Air leaves a drying oven's vacuum chamber by this line, which runs from a 12.8 mm port in the left wall to a hand valve at the front, 9.5 mm at its narrowest. With the port's centre on the wall's inside face as datum, the valve's coupling lies at the same height, 129.5 mm to the left, and its mouth faces rearward 280 mm ahead; it has a socket of 13 mm bore, 13 mm deep, with an O-ring for 12.7 mm tube, and is pushed on blind from the front together with the control panel. Between 23 and 74 mm from the datum the line crosses lagging and a partition through slots as narrow as 14.2 mm, the chamber wall reaches 265 °C while the rubber seal must stay cool, the outside bears full atmospheric pressure, and 600 are needed a year.

The line turns one right angle between a hot welded port and a push-on seal. One bent 12.7 × 1.2 mm tube of 304 does it with no joint but those two. Its 10.3 mm bore is wider than the valve's 9.5 mm, so the tube is not the narrowest place.

The bend has a 32 mm radius, 2.5 diameters, which a tube of this wall takes without folding. It starts 97.5 mm from the port, beyond the partition, so only straight tube lies in the slots.

The front leg ends 292 mm ahead of the port. That puts 12 mm of tube in the 13 mm socket, and the last millimetre keeps it from striking the floor. A 0.6 mm chamfer leads the end through the O-ring.

Length protects the seal. With 10 W/m²K to the air, the tube's excess temperature falls to a third in about √(16 × 43e-6 ÷ (10 × 0.04)) = 0.041 m, and over 300 mm lies beyond the partition.

The model, in CadQuery:

```python
"""Suction pipe."""

import cadquery as cq

WIDTH = 710
DOOR_WIDTH = 556
AXIS_X = WIDTH - DOOR_WIDTH / 2
CHAMBER_WIDTH = 415
MAIN_TUBE = 12.7
MAIN_WALL = 1.2
TUBE_BEND = 32
TUBE_CHAMFER = 0.6
PORT_Y = 432
PANEL_Y = 70
VALVE_X = 95
VALVE_END = 82
COUPLING_DEPTH = 13


def pipe_legs(x, end):
    """From the inside of the left wall out to x, then forward to 1 mm short of the floor of a coupling whose mouth lies end behind the panel."""
    return AXIS_X - CHAMBER_WIDTH / 2 - x, PORT_Y - PANEL_Y - end + COUPLING_DEPTH - 1


def bent_pipe(diameter, wall, across, forward):
    """Its chamfered end leads it through the coupling's O-ring."""
    path = (
        cq.Workplane("XY")
        .lineTo(TUBE_BEND - across, 0)
        .tangentArcPoint((-across, -TUBE_BEND), relative=False)
        .lineTo(-across, -forward)
    )
    return (
        cq.Workplane("YZ")
        .circle(diameter / 2)
        .circle(diameter / 2 - wall)
        .sweep(path)
        .faces(">X or <Y")
        .edges(cq.selectors.RadiusNthSelector(-1))
        .chamfer(TUBE_CHAMFER)
    )


result = bent_pipe(MAIN_TUBE, MAIN_WALL, *pipe_legs(VALVE_X, VALVE_END))
```
